When our driverless stacker backs up, a foot beside its body could end up near the load. We want a soft guard standing out on each side that nudges the foot away first.

Two steel brackets grip the guard between them, with 20 mm between their faces. They stand out 90 mm from the body's side, and run from 176 to 408 mm above the floor. M6 screws pass through both, at 47 and 73 mm from the body, and at 207 and 377 mm above the floor. The truck's bay limits us to 195 mm from the body's side. The floor has ramps and joints, so stay at least 25 mm above it. The guard will be bent by shoes and pallet corners at up to 0.3 m/s, and has to spring back. It also carries a stick-on reflector, 60 × 36 mm. That's 120 a year, for dry halls.

The guard has to give way without hurting and then recover, so it is a plain slab of EPDM rubber. Twenty millimetres fills the space between the brackets, and is stiff enough to stand out without a frame.

It reaches 140 mm from the body. The last 50 mm stand free of the brackets. So does the whole width below 176 mm, and that is the part that meets a shoe. It stays well inside the 195 mm limit. In height it runs from 30 to 425 mm above the floor, so it covers foot and shin. A 4 mm gap keeps it from chafing the body's paint.

Four 7 mm holes take the M6 screws; the brackets' clamping does most of the holding. Corners are rounded to 14 mm so that they don't catch or tear. Below the brackets there is flat room for the reflector. Its adhesive grips bare EPDM poorly, so that spot must be cleaned and coated with a primer for EPDM before the reflector goes on.

It is cut from sheet and drilled, which needs no mould at this number.

The model, in FreeCAD:

```python
"""Flap. Rubber guard that keeps feet away from the load."""

import FreeCAD as App
import Part
from FreeCAD import Vector

FLAP_T = 20
FLAP_REACH = 140
FLAP_Z = (30, 425)
BRACKET_Z = 292
FLAP_HOLES = [(y, z) for y in (47, 73) for z in (-85, 85)]

flap = Part.makeBox(FLAP_T, FLAP_REACH - 4, FLAP_Z[1] - FLAP_Z[0], Vector(-FLAP_T / 2, 4, FLAP_Z[0]))
flap = flap.makeFillet(14, [e for e in flap.Edges if e.BoundBox.XLength > FLAP_T / 2])

holes = [
    Part.makeCylinder(7 / 2, FLAP_T + 2, Vector(-FLAP_T / 2 - 1, y, BRACKET_Z + z), Vector(1, 0, 0))
    for y, z in FLAP_HOLES
]
flap = flap.cut(holes)

result = flap
Part.show(result)
```
